- Job: passes 120 W from a server processor's lid into the air stream. 50,000 a year.
- Datum: lid centre, on the contact face; x along the air, z up.
- Lid 38 x 38 mm, 80 °C at most, with a thin thermal pad between.
- Air: 35 °C, 3 m/s at the face, 100 Pa at most.
- Four upright 4.5 mm screw shoulders: x = -50.25, y = ±21.5; x = 50.25, y = ±32.
- Round each, a spring (5 mm inside, 7 outside) presses down at z = 5 with up to 63 N, under a 7.5 mm head driven from above.
- Under each, a 7 mm clip, 0.6 thick, bears up at z = 3. It is pushed in along x from the nearer end.
- A socket lug reaches z = 2.5 from x = 48 outwards, y = -3 to 17.
- One flat side face takes a 12 x 11 mm label.
- Room: 135 x 90 mm, 27 high; 280 g.

Heat, mass and volume together point to extruded 6063-T6: base and fins are one piece, at about 254 g. In copper the same shape weighs 843 g.

Thirty fins, 18.5 mm tall at 2.6 mm pitch, leave gaps of 1.7 mm. Gaps near 1 mm would cost about 180 Pa. The fins taper from 1.0 to 0.8 mm and have round roots to spare the die.

The corners are milled from the sides down to z = 5, so the cutter pushes the thin fins mainly in their own plane. It leaves an R2 foot, 0.5 mm clear of the nearest springs. The holes are 4.8 mm, with a chamfer of only 0.1 mm so that the spring keeps its seat.

Underneath, reliefs up to z = 3 take the clips and open to the ends; a 22 mm notch clears the lug. The seats left are 2 mm thick and see up to about 41 MPa.

A 44 mm square boss, 1 mm high, covers the lid and limits the fine milling to that area.

The model, in FreeCAD:

```python
"""Heat sink. Here x counts from the middle of the body's length; the lid centre, the brief's datum, lies at x = 2.25 (CHIP_X)."""

import FreeCAD as App
import Part
from FreeCAD import Vector

LENGTH, HEIGHT = 120, 24
FINS, PITCH = 30, 2.6
FIN_ROOT, FIN_TIP = 1.0, 0.8        # the taper and the round roots spare the die
TIP_R, ROOT_R = 0.35, 0.6
OUTER_FIN = 1.5                     # at the root: the two outer fins bear the fitter's grip
WIDTH = (FINS - 1) * PITCH - FIN_ROOT + 2 * OUTER_FIN
BOSS, BOSS_H = 44, 1                # square contact boss under the base
SEAT_Z = BOSS_H + 4                 # spring seats, milled just under the fin roots
ROOT_Z = SEAT_Z + 0.5
POCKETS = [(-42, 9), (43, 6)]
FOOT_R = 2                          # where the short fins meet the seat; no thinner cutter reaches so deep
FIN_CLEAR = 0.5                     # between a pocket and the first long fin
RELIEF_Z, RELIEF_X, RELIEF_Y = BOSS_H + 2, 47, 26
NOTCH_Y, NOTCH_W = 7, 22            # off-centre notch in the wide end
RELIEF_R = 5                        # corners, and the slots under the narrow pair of screws
NARROW_X, NARROW_Y, WIDE_X, WIDE_Y = -48, 21.5, 52.5, 32
SCREWS = [(NARROW_X, NARROW_Y), (WIDE_X, -WIDE_Y), (NARROW_X, -NARROW_Y), (WIDE_X, WIDE_Y)]   # tightening order
CHIP_X = (NARROW_X + WIDE_X) / 2
HOLE, HOLE_CHAMFER = 4.8, 0.1

X, Y, Z = Vector(1, 0, 0), Vector(0, 1, 0), Vector(0, 0, 1)


def edges_along(shape, axis):
    """The straight edges of a shape that run parallel to an axis."""
    return [e for e in shape.Edges if abs(e.tangentAt(e.FirstParameter).dot(axis)) > 0.999]


def pocket_y(short_fins):
    """Distance from the middle to the inner side of a corner pocket."""
    return ((FINS - 1) / 2 - short_fins) * PITCH + FIN_ROOT / 2 + FIN_CLEAR


def fin_profile():
    """The extruded section: a base with tapered fins."""
    root, mouth = (PITCH - FIN_ROOT) / 2, (PITCH - FIN_TIP) / 2
    outline = [(-WIDTH / 2, BOSS_H), (-WIDTH / 2, HEIGHT)]
    for i in range(FINS - 1):
        y = (i - (FINS - 2) / 2) * PITCH
        outline += [(y - mouth, HEIGHT), (y - root, ROOT_Z), (y + root, ROOT_Z), (y + mouth, HEIGHT)]
    outline += [(WIDTH / 2, HEIGHT), (WIDTH / 2, BOSS_H), (-WIDTH / 2, BOSS_H)]
    return Part.Face(Part.makePolygon([Vector(-LENGTH / 2, y, z) for y, z in outline]))


def slot(y):
    """Relief slot under a narrow screw, open at the end of the body."""
    left, right = -LENGTH - NARROW_X, NARROW_X
    low, high = y - RELIEF_R, y + RELIEF_R
    wire = Part.Wire([
        Part.LineSegment(Vector(left, low, 0), Vector(right, low, 0)).toShape(),
        Part.Arc(Vector(right, low, 0), Vector(right + RELIEF_R, y, 0), Vector(right, high, 0)).toShape(),
        Part.LineSegment(Vector(right, high, 0), Vector(left, high, 0)).toShape(),
        Part.Arc(Vector(left, high, 0), Vector(left - RELIEF_R, y, 0), Vector(left, low, 0)).toShape(),
    ])
    return Part.Face(wire).extrude(Vector(0, 0, RELIEF_Z))


body = fin_profile().extrude(Vector(LENGTH, 0, 0))
for z, radius in [(ROOT_Z, ROOT_R), (HEIGHT, TIP_R)]:
    body = body.makeFillet(radius, [e for e in edges_along(body, X) if abs(e.Vertexes[0].Z - z) < 1e-4])
body = body.fuse(Part.makeBox(BOSS, BOSS, BOSS_H, Vector(CHIP_X - BOSS / 2, -BOSS / 2, 0)))

# Corner pockets and reliefs are open to the outside: their outlines are centred on the body's edges.
for (x, short_fins), end in zip(POCKETS, (-LENGTH / 2, LENGTH / 2)):
    reach = abs(end - x)
    pocket = Part.makeBox(
        2 * reach, WIDTH / 2, 2 * (HEIGHT - SEAT_Z),
        Vector(end - reach, -pocket_y(short_fins) - WIDTH / 2, SEAT_Z),
    )
    pocket = pocket.makeFillet(FOOT_R, edges_along(pocket, Y))
    body = body.cut(pocket).cut(pocket.mirror(Vector(0, 0, 0), Y))

reliefs = []
for y, width in [(-WIDTH / 2, WIDTH - 2 * RELIEF_Y), (WIDTH / 2, WIDTH - 2 * RELIEF_Y), (NOTCH_Y, NOTCH_W)]:
    relief = Part.makeBox(LENGTH - 2 * RELIEF_X, width, RELIEF_Z, Vector(RELIEF_X, y - width / 2, 0))
    reliefs.append(relief.makeFillet(RELIEF_R, edges_along(relief, Z)))
reliefs += [slot(-NARROW_Y), slot(NARROW_Y)]

for relief in reliefs:
    body = body.cut(relief)

for x, y in SCREWS:
    chamfer_z = SEAT_Z - HOLE_CHAMFER
    hole = Part.makeCylinder(HOLE / 2, chamfer_z, Vector(x, y, 0))
    chamfer = Part.makeCone(HOLE / 2, HOLE / 2 + HOLE_CHAMFER, HOLE_CHAMFER, Vector(x, y, chamfer_z))
    body = body.cut(hole.fuse(chamfer))

result = body
Part.show(result)
```
